Design the housing that holds the roll reducer of a robot's forearm and closes the gear room behind it. Heights run forward along the roll axis from the elbow housing's front face.

That face has lobes of 68 radius, 72 off the axis at 90°, 210° and 330°, round a middle circle of 132 radius. Its nine M8 threads lie at radius 131 on those angles, and at radius 120, 22° either side of 30°, 150° and 270°. Two 8 mm dowels stand at radius 116, at 30° and 150°.

The reducer is 158 across and seats at 12, with six M8 threads on 140 in its back, the first at 0°. A sleeve of 52 runs from it into the gear room. There a pinion 68 across, on the axis of the lobe at 90°, ends 10 behind the face, and its cap, 30 across, 3 behind it. Its turning ring, 190 across, starts at 39. The forearm begins at 60, and bears a zero mark at 0°.

At rest the joint takes a tilting moment of up to 690 N m; roll torque peaks at 670. The elbow carries the weight. Splash. Quantity: 120 yearly.

The part is a flange that follows the lobed face, with a round nose in front. A356 keeps it light, and a sand casting poured nose up needs milling from two sides only.

The reducer stands on a 12 wall and is screwed from behind. The heads stand 8 into the gear room, 2 clear of the pinion's end and well beside its cap. Tilting adds 4 x 690 / (6 x 0.14) = 3.3 kN to the worst screw, and roll torque 670 / 0.07 / 6 = 1.6 kN of shear; M8 screws hold both. A bore of 158 over 8 mm centres the reducer.

Beyond it the nose opens to 193, so the turning ring has 1.5 all round. The nose ends at 58, 2 before the forearm, and covers the ring. Its wall there is nearly 7, enough for a guard that carries no load.

The flange is 20 thick, with the M8 heads sunk by 3 to give them flat seats on cast metal. A hole of 58 lets the sleeve through. Two reamed holes place the housing on the dowels.

CAD program (CadQuery, mm):

```python
"""Roll housing."""

import math
import cadquery as cq

CLEARANCE = {8: 9.0}
COUNTERBORE = {8: 15}
DRILL_POINT, JIG_DRILL_POINT = 140, 118
LEAD_IN = 0.8  # chamfer at the mouth of every seat
PLAY = 0.04
STOCK = 3  # machining stock on castings
DRAFT = 1.1


def polar(radius, angle):
    return radius * math.cos(math.radians(angle)), radius * math.sin(math.radians(angle))


ROLL_D = 158
ROLL_RING_D = 190
ROLL_L = 48
ROLL_SLEEVE_D = 52
CASE_FRONT_X = 352
WRIST_MODULE, WRIST_PINION_Z, WRIST_WHEEL_Z = 2, 32, 40
WRIST_CENTRES = WRIST_MODULE * (WRIST_PINION_Z + WRIST_WHEEL_Z) / 2
WRIST_MOTOR_ANGLES = {"roll": 90, "twist": 210, "bend": 330}  # seen from the front
CASE_R = 132
CASE_LOBE_R = 68
CASE_SPOTS = [polar(WRIST_CENTRES + 59, a) for a in WRIST_MOTOR_ANGLES.values()] + [polar(CASE_R - 12, a + 60 + off) for a in WRIST_MOTOR_ANGLES.values() for off in (-22, 22)]
CASE_DOWELS = [polar(CASE_R - 16, a) for a in (30, 150)]
ROLL_WALL, ROLL_FLANGE, NOSE_R = 12, 20, ROLL_RING_D / 2 + 10
ROLL_X = CASE_FRONT_X + ROLL_WALL
FOREARM_X = ROLL_X + ROLL_L
NOSE_L = FOREARM_X - CASE_FRONT_X - 2


def spin(points, height=0):
    """Revolves an outline of (radius, height) about the z axis."""
    return cq.Workplane("XZ", origin=(0, 0, height)).polyline(points).close().revolve(360, (0, 0), (0, 1))


def drill(d, depth, point):
    """A drilled hole, pointing up from the origin; depth is to the end of the full diameter."""
    r = d / 2
    return spin([(0, 0), (r, 0), (r, depth), (0, depth + r / math.tan(math.radians(point / 2)))])


def trefoil(middle, lobe, height):
    """The flange's outline: a lobe for each motor round a middle circle."""
    tilt = math.degrees(math.acos((middle - lobe) / WRIST_CENTRES))
    first = min(WRIST_MOTOR_ANGLES.values())
    outline = cq.Workplane("XY", origin=(0, 0, height)).moveTo(*polar(middle, first - tilt))
    for a in WRIST_MOTOR_ANGLES.values():
        x, y = polar(WRIST_CENTRES, a)
        start, end = [(x + u, y + v) for u, v in (polar(lobe, a - tilt), polar(lobe, a + tilt))]
        outline = (
            outline.lineTo(*start)
            .threePointArc(polar(WRIST_CENTRES + lobe, a), end)
            .lineTo(*polar(middle, a + tilt))
            .threePointArc(polar(middle, a + 60), polar(middle, a + 120 - tilt))
        )
    return outline.close()


# casting
top = NOSE_L + STOCK
flange = (
    trefoil(CASE_R, CASE_LOBE_R, -STOCK)
    .extrude(ROLL_FLANGE + STOCK, taper=DRAFT)
    .faces(">Z").edges().fillet(3)
)
nose = (
    spin([(0, 0), (NOSE_R + 6, 0), (NOSE_R + 5.5, ROLL_FLANGE - 0.5), (NOSE_R + 1, ROLL_FLANGE + 3), (NOSE_R - 2, top), (0, top)])
    .edges(cq.selectors.NearestToPointSelector((0, 0, ROLL_FLANGE + 3))).fillet(5)
)

# machined back and front faces
faced = cq.Workplane("XY").circle(WRIST_CENTRES + CASE_LOBE_R + 2).extrude(NOSE_L)
housing = flange.union(nose).intersect(faced)

# stepped seat, from the front face down
ring_r, unit_r, sleeve_r = (ROLL_RING_D + 3) / 2, (ROLL_D + PLAY) / 2, (ROLL_SLEEVE_D + 6) / 2
ring_depth, unit_depth = NOSE_L - ROLL_WALL - 8, NOSE_L - ROLL_WALL
seat = spin(
    [
        (0, 0),
        (ring_r + LEAD_IN, 0),
        (ring_r, -LEAD_IN),
        (ring_r, -ring_depth),
        (unit_r + LEAD_IN, -ring_depth),
        (unit_r, -ring_depth - LEAD_IN),
        (unit_r, -unit_depth),
        (sleeve_r, -unit_depth),
        (sleeve_r, -NOSE_L - 1),
        (0, -NOSE_L - 1),
    ],
    NOSE_L,
)
housing = housing.cut(seat)

# screw holes for the roll unit and the case
housing = (
    housing.copyWorkplane(cq.Workplane("XY"))
    .polarArray(70, 0, 360, 6)
    .circle(CLEARANCE[8] / 2)
    .cutThruAll()
)
housing = (
    housing.copyWorkplane(cq.Workplane("XY", origin=(0, 0, ROLL_FLANGE)))
    .pushPoints(CASE_SPOTS)
    .cboreHole(CLEARANCE[8], COUNTERBORE[8], 3)
)

# reamed dowel holes in the back
dowel = drill(8.02, 12 + 1, DRILL_POINT)
for x, y in CASE_DOWELS:
    housing = housing.cut(dowel.translate((x, y, 0)))

# A drilled dot. Two face each other across each joint when it stands at zero; the encoder gives the angle within that motor turn.
home_mark = drill(4, 2.5, JIG_DRILL_POINT).rotate((0, 0, 0), (0, 1, 0), -90)
housing = housing.cut(home_mark.translate((NOSE_R, 0, NOSE_L - 8)))

result = housing
```
